- One of two guides, 180 mm apart, that let a mobile robot's bumper slide 5 mm back and then stop it.
- Heights are from the steel plate it stands on, which has M5 threads 17 mm to each side of the rod and 37.5 behind the guide's front.
- An 8 mm steel rod, fixed to the bumper, slides through at height 21.3. It offers 75 mm of sliding length.
- A knock may push in one corner only, or hit the top rim, 51 mm above the rod. Neither may jam it.
- A sensor with M8 × 1 barrel sits at height 41.3, its tip 1 mm behind the guide's front. Its nuts are 13 across flats and 4 thick.
- The bumper's stop nose is 20 wide and 16 high, centred on the sensor.
- Up to 200 N on one guide.
- 100 a year.

One corner pushed in by 5 mm turns the bumper by 5 / 180, or 1.6°. Over the 75 mm guide the rod then moves 2.1 mm sideways, so a round hole would jam. I make it a level slot, 10.4 mm wide and 8.3 high.

A push on the top rim tips the rod in that height. With the full 75 mm of guiding it locks only at a friction of 75 / (2 × 51) = 0.7, well above greased steel on nylon.

Slot, nut pocket and foot in one piece suit printing in PA12, with no tool to pay for. The foot is 48 mm wide and 9 thick.

A 12 mm lug holds the sensor. In front of it two cheeks, 13.6 mm apart, keep the front nut from turning. They also stop the bumper's nose before it reaches the sensor: 200 N on 2 × 3.2 × 16 mm is 2 MPa.

The model, in OpenSCAD:

```openscad
/* Bumper guide. The greased rod runs in a level slot, so that a knock on one corner swings the bumper and can't jam it; a push on the top rim, 51 above it,
would need a friction of 0.7 to lock it. Two cheeks hold the sensor's front nut, and stop the bumper. */

$fn = 96;

PLATE_Z = 100;
PLATE_T = 12.7;
ROD_Z = 134;
ROD_SLOT = [10.4, 8.3];
GUIDE_LONG = 75;
SENSOR_Z = 154;
SENSOR_LUG = [6, 18];
PLATE_TOP = PLATE_Z + PLATE_T;
CLEAR_5 = 5.5;  // clearance hole for an M5 screw

GUIDE_FOOT_T = 9;
GUIDE_SCREWS = [for (x = [-17, 17]) [x, GUIDE_LONG / 2, 0]];
GUIDE_SENSOR = 8.5;

lug_z = SENSOR_Z - PLATE_TOP - 9;
lug_top = lug_z + 19;
eps = 0.1;

// Extrudes an (x, z) profile from y0 to y1.
module along_y(y0, y1) {
    translate([0, y1, 0])
        rotate([90, 0, 0])
            linear_extrude(y1 - y0)
                children();
}

module profile() {
    half = [[24, 0], [24, GUIDE_FOOT_T], [10, GUIDE_FOOT_T], [10, lug_top - 1], [9, lug_top]];
    polygon(concat(half, [for (k = [len(half) - 1 : -1 : 0]) [-half[k][0], half[k][1]]]));
}

module rod_slot() {
    r = ROD_SLOT[1] / 2;
    hull()
        for (side = [-1, 1])
            translate([side * (ROD_SLOT[0] / 2 - r), ROD_Z - PLATE_TOP])
                circle(r);
}

difference() {
    along_y(0, GUIDE_LONG)
        profile();

    // between the cheeks, and behind the lug
    for (cut = [[13.6, -eps, SENSOR_LUG[0]], [30, SENSOR_LUG[1], GUIDE_LONG + eps]])
        translate([-cut[0] / 2, cut[1], lug_z])
            cube([cut[0], cut[2] - cut[1], 30]);

    along_y(-eps, GUIDE_LONG + eps)
        rod_slot();

    along_y(-eps, SENSOR_LUG[1] + eps)
        translate([0, SENSOR_Z - PLATE_TOP])
            circle(d = GUIDE_SENSOR);

    for (place = GUIDE_SCREWS)
        translate(place - [0, 0, eps])
            cylinder(d = CLEAR_5, h = GUIDE_FOOT_T + 2 * eps);
}
```
